This is a trim panel for the right side wall of a mower's camera deck. It dresses the wall in a dark metallic colour and helps to hide the seal along its top.

Datum: ground under the drive axle; x left, y rearward, z up, mm.
- The wall's foot at z 186 runs through (-99.8,-348.2) (-109,-324.3) (-115.7,-288.5) (-117,-233.3) (-116.8,-130.8) (-115.8,-30.8).
- Its rim, at z 229 to 232, runs through (-103.2,-354) (-113.7,-326) (-123.5,-288.7) (-124,-233.3) (-121.7,-130.8) (-118.3,-30.7). The deck's roof begins 2 mm above. Its underside slopes down outward: 2.3 mm out from the wall it is only 1.1 to 1.4 mm above the rim, least at the front corner.
- A bright bar 3.6 thick lies on the wall at z 222.5, from y -341 to -236.
- Louvres on the front face end at x -96 low down and x -86 at the top.
- A moving collar passes close by. It shifts up to 6.8 mm forward and 5 mm rearward, and swings 0.7° either way about the datum's upright axis. On its rubber mounts it also gives sideways and up, and nothing guides it. At rest its edge is at z 190 (y -320), 196 (y -272), 212 (y -130) and 223 (y -45).
- No load but knocks and a hose's jet; sun all season.
- 50,000 a year.

With no load to carry, the panel can be a thin skin glued to the wall: ASA, 2.2 mm thick, moulded and painted. It copies the wall's curve 0.1 mm away from it, which leaves room for the adhesive. Its top runs about 0.45 mm past the rim, across a fifth of the seal's gap or more. That leaves about 1 mm under the roof along the side and 0.6 mm at the front corner. A top 0.9 mm past the rim would cover nearly half of the gap, but would leave only 0.1 mm at that corner, where paint and moulding tolerance can make the two touch.

The collar shapes the lower edge. It climbs from z 200 at y -322 to z 227 at y -45 and stays 4 to 10 mm above the resting collar on the way. When the collar moves forward, its slope takes about 1 mm of that; at least 3 mm is left for its give upward, so the two shouldn't rub in mowing. Lifting the mower by its shell stretches the rubber mounts most: check on the first mower that the collar stays clear then too, and if it doesn't, raise the panel's lower edge.

For the bar I cut a recess from y -343 to -234, with at least 1.2 mm free above and below. Forward of y -287 the recess is open to the top. The front edge wraps round the deck's corner and slants from x -108 low down toward x -91 at the top, clear of the louvres' ends.

CAD program (CadQuery, mm):

```python
"""Right cheek."""

import cadquery as cq

WALL = 3.0
FRAME_EDGE = [(28, -375, 241), (62, -372, 239), (92, -368, 236), (108, -361, 235), (117, -328, 233), (131, -290, 232), (129, -245, 232), (128, -130, 232), (126, -20, 233), (123, 30, 235), (106, 61, 236), (83, 100, 236), (67, 114, 236), (30, 114, 236)]
FRAME_CREASE = [(26, -364, 243), (56, -362, 243), (82, -359, 242), (94, -352, 242), (95, -322, 242), (95, -286, 242), (94, -245, 242), (93, -130, 242), (92, -20, 242), (91, 26, 242), (86, 56, 242), (74, 90, 242), (60, 100, 242), (28, 100, 242)]
FRAME_LIP = 2.2
DECK_Z = 186
DECK_FOOT = [(28, -358), (60, -357), (86, -355), (101, -352), (109, -326), (117, -290), (117, -245), (117, -130), (116, -20), (114, 25), (98, 53), (77, 89), (61, 102), (28, 102)]
DECK_RIM = [(28, -372), (61, -369), (90, -365), (104, -358), (113, -327), (126, -290), (124, -245), (122, -130), (118, -20), (116, 26), (100, 54), (79, 90), (63, 104), (28, 104)]
SEAL_GAP = 2
RIM_EASE = {3: 0.3, 10: 0.6, 11: 0.3, 12: -0.4}  # these points of the rim lie lower, the last one higher, where the frame twists round its corners
CHEEK_T = 2.2
CHEEK_SIDE = [(-380, 205), (-350, 204), (-322, 200), (-268, 203), (-130, 217), (-45, 227), (-45, 245), (-287, 245), (-287, 227.5), (-234, 225.5), (-234, 219), (-343, 219), (-345, 245), (-380, 245)]  # y, z
CHEEK_FRONT = [(91, 245), (108, 200)]  # x, z of its slanted front edge


def ring(points, z=None):
    """Control points of half a ring, as they are or laid level at z."""
    return [cq.Vector(p[0], p[1], p[2] if z is None else z) for p in points]


def inward(points):
    """For each control point, the step in plan that moves the ring in by 1."""
    flip = lambda p: cq.Vector(-p.x, p.y, p.z)
    run = [flip(points[0]), *points, flip(points[-1])]
    legs = [cq.Vector(a.y - b.y, b.x - a.x, 0).normalized() for a, b in zip(run, run[1:])]
    return [(a + b) * (1 / (1 + a.dot(b))) for a, b in zip(legs, legs[1:])]


def inset(points, by=0.0, up=0.0):
    return [p + n * by + cq.Vector(0, 0, up) for p, n in zip(points, inward(points))]


def between(a, b, share):
    return [p + (q - p) * share for p, q in zip(a, b)]


def curve(points):
    """The spline of half a ring; it meets the centre plane squarely."""
    poles = [cq.Vector(0, points[0].y, points[0].z), *points, cq.Vector(0, points[-1].y, points[-1].z)]
    spans = len(poles) - 3
    # the cubic B-spline of these poles, given by its points at the knots and its end tangents
    knots = [poles[0]]
    for i in range(1, spans):
        a, b, c = poles[i:i + 3]
        low, high = max(i - 2, 0), min(i + 2, spans)
        before = a + (b - a) * ((i - low) / (i + 1 - low))
        after = b + (c - b) * (1 / (high - i + 1))
        knots.append((before + after) * 0.5)
    knots.append(poles[-1])
    tangents = [(poles[1] - poles[0]) * 3, (poles[-1] - poles[-2]) * 3]
    return cq.Edge.makeSpline(knots, tangents=tangents, parameters=[float(i) for i in range(spans + 1)], scale=False)


def skin(*rings):
    """A solid through half rings, ruled from each to the next and from the last to the first, capped at the centre plane."""
    curves = [curve(r) for r in rings]
    faces = [cq.Face.makeRuledSurface(a, b) for a, b in zip(curves, curves[1:] + curves[:1])]
    for ends in ([c.startPoint() for c in curves], [c.endPoint() for c in curves]):
        faces.append(cq.Face.makeFromWires(cq.Wire.makePolygon(ends, close=True)))
    return cq.Solid.makeSolid(cq.Shell.makeShell(faces))


def frame_rings(down=0.0):
    """Crease and edge of the frame."""
    return inset(ring(FRAME_CREASE), 0, -down), inset(ring(FRAME_EDGE), 0, -down * FRAME_LIP / WALL)


def deck_rings(depth=0.0):
    """Foot and rim of the deck's body, depth inside its outer face. The rim follows the frame's underside, across the seal's gap."""
    plan, (crease, edge) = ring(DECK_RIM, 0), frame_rings(WALL)
    rim = []
    for k, (p, n, a, b) in enumerate(zip(plan, inward(plan), edge, crease)):
        share = (p + n * max(depth, 0) - a).dot(n) / (b - a).dot(n)
        rim.append(p + n * depth + cq.Vector(0, 0, a.z + share * (b.z - a.z) - SEAL_GAP - RIM_EASE.get(k, 0)))
    return inset(ring(DECK_FOOT, DECK_Z), depth), rim


def cheek_rings(out):
    """The cheek lies on the deck's wall, and runs on past the rim to hide the seal."""
    foot, rim = deck_rings(-0.1 - out)
    return foot, between(foot, rim, 1.01)  # any higher, it could touch the roof at the front corner


def cheek_outline():
    """What the left cheek covers, seen from the side and from the front."""
    (x0, z0), (x1, z1) = CHEEK_FRONT
    side = cq.Workplane("YZ").polyline(CHEEK_SIDE).close().extrude(200)
    front = (
        cq.Workplane("XZ")
        .polyline([(x0, z0), (x1, z1), (x1, 190), (200, 190), (200, z0)])
        .close()
        .extrude(400)
    )
    return side.intersect(front)


def make_left_cheek():
    wall = skin(*cheek_rings(CHEEK_T), *cheek_rings(0)[::-1])
    return cq.Workplane(obj=wall).intersect(cheek_outline())


result = make_left_cheek().mirror("YZ")
```
